Two plastic tanks stand one above the other in a spraying drone. The upper one is held by the frame; the lower one must be kept down on its deck by something between them.
- The gap between the tanks is about 11.4 mm, but moulded tanks vary in height.
- The upper tank's underside is flat from 50 to 105 mm from the centre. A pipe joint fills the middle, out to 15 mm.
- Four studs, 8 mm across and 5 mm long, point down from it at X = ±75, Y = ±55 mm. They should carry the part during assembly.
- It must not mark or wear the tanks under vibration.
- Splashes of crop chemicals.
- 200 a year.

The gap varies, so the part has to be a spring, and a soft one that can't wear the tanks. I use a foam ring 16 mm thick. In an 11.4 mm gap it is squeezed by 4.6 mm, so it still presses when the tanks come out a little short. The foam is closed-cell polyethylene of a soft grade, about 15 kg/m³. An open-cell foam would soak up the splashes of crop chemicals and keep them for the next hand that touches it; this one takes up almost nothing, and polyethylene stands the chemicals well.

Squeezed by 29%, a new ring presses with roughly 35 kPa, which on its 98 cm² is about 340 N. A strap round frame and deck has to draw them together while the deck is fastened. The weak spot is that polyethylene foam takes a set when it stays squeezed, and most of that force goes in time. A tenth of it, 34 N, would still hold down the empty tank, which weighs about 6 N. But a ring that has set won't follow a shorter tank, so a new one goes in whenever a tank is changed.

The studs lie 93 mm from the centre. A ring from 170 to 204 mm in diameter has its middle there, and its outer edge at 102 mm stays on the flat underside. Each hole keeps at least 4 mm of foam on both sides. Holes of 7.5 mm grip the 8 mm studs, so the ring hangs on the upper tank while the lower one goes in.

It is a flat shape in small numbers, so it is laser-cut from sheet, and the stud holes are cored in a jig.

The part in CadQuery (millimetres):

```python
"""Stack ring."""

import cadquery as cq

STACK_RING = (170, 204, 16)
FOOT_STUDS = (150, 110)
STUD_GRIP = 7.5


def washer(bore, d, t):
    return cq.Workplane("XY").circle(d / 2).circle(bore / 2).extrude(t)


result = (
    washer(*STACK_RING)
    .cut(
        cq.Workplane("XY")
        .rarray(*FOOT_STUDS, 2, 2)
        .circle(STUD_GRIP / 2)
        .extrude(STACK_RING[2])
    )
)
```
